This cover closes the left flank of a robotic mower between its wheels and keeps feet away from the cutter guard, which reaches 212 mm from the centre plane; positions are x from that plane, y behind the machine's middle and z above the ground. It continues the nose and tail covers, which meet it at y = ±186 and x = 175, tucks under the top shell, and is held from below at two lugs (x 126, y ±174, z 160) and two stays (x 200, y −142 and x 160, y 164, both z 50). It clears a front wheel 176 mm across with its axle at y −250, z 88, and a rear tyre that begins at x 194, y 152; the machine scrapes through 600 mm gates, stands in sun and rain, and 20 are needed a year.

Twenty covers with fixing points on the inside suit printing better than forming, because the tabs grow in one piece with the 3 mm wall. ASA stands sunlight, and paint hides the layers.

Four tabs, 10 mm thick and 14 mm wide, reach in to the lugs and stays, so the flank is held both high and low. Each has a 2.8 mm hole for a tapping screw from below.

Between the wheels the flank bulges to 266 mm, well outside the cutter guard. Toward the rear it draws in to 179 mm and passes inside the tyre. In front a wheel arch is cut back to y = −150, 12 mm behind the wheel. The lower edge stays 45 mm above the ground.

A band 26 mm high stands 2 to 2.6 mm proud at the widest place and takes the scrapes at gates; at 268 mm it leaves 32 mm on this side. A shallow groove and a raised badge mark the shoulder.

The part in CadQuery (millimetres):

```python
"""Left skirt."""

import math
import cadquery as cq

WALL = 3
BODY_CORNERS = (400, 42, 36, 24, 24, 36, 36, 450)
BODY_LINES = [  # the grey body's creases from the top down, each from nose to tail
    [(0, -345, 171), (112, -331, 171), (152, -150, 184), (233, -86, 130), (226, 88, 130), (137, 170, 198), (113, 281, 201), (0, 290, 201)],
    [(0, -354, 155), (129, -338, 155), (170, -176, 168), (266, -107, 116), (262, 80, 117), (158, 178, 186), (136, 314, 192), (0, 328, 192)],
    [(0, -356, 142), (132, -340, 142), (172, -176, 150), (266, -108, 108), (262, 81, 108), (161, 174, 160), (139, 317, 166), (0, 331, 166)],
    [(0, -357, 136), (133, -341, 136), (173, -176, 140), (266, -108, 102), (262, 81, 102), (176, 168, 150), (150, 325, 158), (0, 339, 158)],
    [(0, -363, 100), (140, -346, 100), (175, -176, 100), (266, -109, 68), (262, 82, 68), (178, 150, 68), (156, 326, 68), (0, 340, 68)],
    [(0, -368, 94), (145, -350, 94), (176, -176, 94), (266, -109, 58), (262, 82, 58), (179, 150, 58), (161, 331, 58), (0, 345, 58)],
]
BODY_FLOOR = 45
BODY_SEAM = 186
SHOULDER_SEAM = [(175, -122, 4), (260, -95, 16), (256.5, 62, 10), (175, 80, 4)]  # round the badge on each skirt
FRONT_WELL = [(-312, 30), (-308, 112, 30), (-262, 148, 60), (-196, 153, 30), (-150, 112, 30), (-150, 30)]
GROOVE_DEPTH = 0.6
TUB_FLOOR = 50
BODY_LUG_X, BODY_LUG_Y, BODY_LUG_Z = 126, (174, 198), 160
FRONT_STAY, REAR_STAY = [(88, -180), (200, -142)], [(88, 164), (160, 164)]  # the screw in the tub, and that in the skirt
Z = cq.Vector(0, 0, 1)
SIDES = (1, -1)


def whole(half):
    """A symmetric outline from one half of it."""
    return [*half, *[(-u, *rest) for u, *rest in reversed(half) if u]]


def inset(corners, by):
    """An anticlockwise outline of (u, v, radius), moved inward."""
    moved = []
    for a, b, c in zip(corners[-1:] + corners[:-1], corners, corners[1:] + corners[:1]):
        come = cq.Vector(b[0] - a[0], b[1] - a[1], 0).normalized()
        go = cq.Vector(c[0] - b[0], c[1] - b[1], 0).normalized()
        spot = cq.Vector(b[0], b[1], 0) + Z.cross(come + go) * (by / (1 + come.dot(go)))
        moved.append((spot.x, spot.y, max(b[2] - by * math.copysign(1, come.cross(go).z), 0)))
    return moved


def outline(corners):
    """A sketch from corners (u, v) or (u, v, radius)."""
    points = [corner[:2] for corner in corners]
    sketch = cq.Sketch().polygon([*points, points[0]])
    for u, v, radius in (corner for corner in corners if len(corner) > 2 and corner[2]):
        sketch = sketch.reset().vertices(cq.selectors.NearestToPointSelector((u, v, 0))).fillet(radius)
    return sketch.reset()


def pad(low, high, corners):
    return cq.Workplane("XY", origin=(0, 0, low)).placeSketch(outline(corners)).extrude(high - low)


def crease(line, depth, drop=0, level=None):
    """One of the body's creases as a closed wire, moved inward by depth."""
    corners = whole([(x, y, radius, z) for (x, y, z), radius in zip(line, BODY_CORNERS)])
    plan = inset([corner[:3] for corner in corners], depth)
    spots = [cq.Vector(x, y, level or corner[3] - drop) for (x, y, _), corner in zip(plan, corners)]
    bends = []
    for a, b, c, (_, _, radius) in zip(spots[-1:] + spots[:-1], spots, spots[1:] + spots[:1], plan):
        back, on = cq.Vector(a.x - b.x, a.y - b.y, 0), cq.Vector(c.x - b.x, c.y - b.y, 0)
        half = back.getAngle(on) / 2
        reach = radius / math.tan(half)
        start, end = b + (a - b) * (reach / back.Length), b + (c - b) * (reach / on.Length)
        pull = 4 * math.sin(half) / (3 * (1 + math.sin(half)))  # makes the bend a round one in plan
        bends.append([start, start + (b - start) * pull, end + (b - end) * pull, end])
    edges = []
    for bend, after in zip(bends, bends[1:] + bends[:1]):
        edges += [cq.Edge.makeBezier(bend), cq.Edge.makeLine(bend[-1], after[0])]
    return cq.Wire.assembleEdges(edges)


def body_form(depth):
    """The grey body as one solid. Its inner forms open out at the top, under the shell."""
    top = BODY_LINES[0]
    if depth:
        lip = [crease(top, depth, level=235), crease(top, depth, depth)]
    else:
        lip = [crease(top, 2 * WALL, level=230), crease(top, 2 * WALL), crease(top, 0)]
    wires = [*lip, *[crease(line, depth, depth * 0.8) for line in BODY_LINES[1:]], crease(BODY_LINES[-1], depth, level=BODY_FLOOR - depth)]
    return cq.Workplane(obj=cq.Solid.makeLoft(wires, True))


def body_tabs(spots, z=BODY_LUG_Z):
    """Tabs from the grey wall to the tub's lugs and stays"""
    holes = cq.Workplane("XY", origin=(0, 0, z)).pushPoints(spots).circle(2.8 / 2).extrude(10)
    return (
        cq.Workplane("XY", origin=(28.5, 0, z))
        .pushPoints(spots)
        .rect(71, 14)
        .extrude(10)
        .cut(holes)
    )


def make_left_skirt():
    outside, middle, inside = body_form(0), body_form(WALL / 2), body_form(WALL)

    badge = (
        pad(112, 135, [(241, -66, 3), (256, -76, 3), (253, 50, 3), (237, 50, 3)])
        .intersect(outside.translate((0, 0, 0.9)))
        .cut(middle)
    )
    seam = (
        pad(110, 160, SHOULDER_SEAM)
        .cut(pad(110, 160, inset(SHOULDER_SEAM, 1.2)))
        .cut(outside.translate((0, 0, -GROOVE_DEPTH)))
    )

    well = cq.Workplane("YZ", origin=(125, 0, 0)).placeSketch(outline(FRONT_WELL)).extrude(175)
    wall = outside.cut(inside).cut(well)

    tabs = body_tabs([(BODY_LUG_X, side * BODY_LUG_Y[0]) for side in SIDES])
    tabs = tabs.union(body_tabs([FRONT_STAY[1], REAR_STAY[1]], z=TUB_FLOOR))
    band = pad(BODY_FLOOR + 3, 74, [(264, -84), (268, -78), (264.5, 56), (261, 62)])  # rubbing band
    return (
        tabs.intersect(middle)
        .union(wall)
        .intersect(cq.Workplane("XY").box(300, 2 * BODY_SEAM, 250, centered=(False, True, False)))
        .union(band)
        .cut(seam)
        .union(badge)
    )


result = make_left_skirt()
```
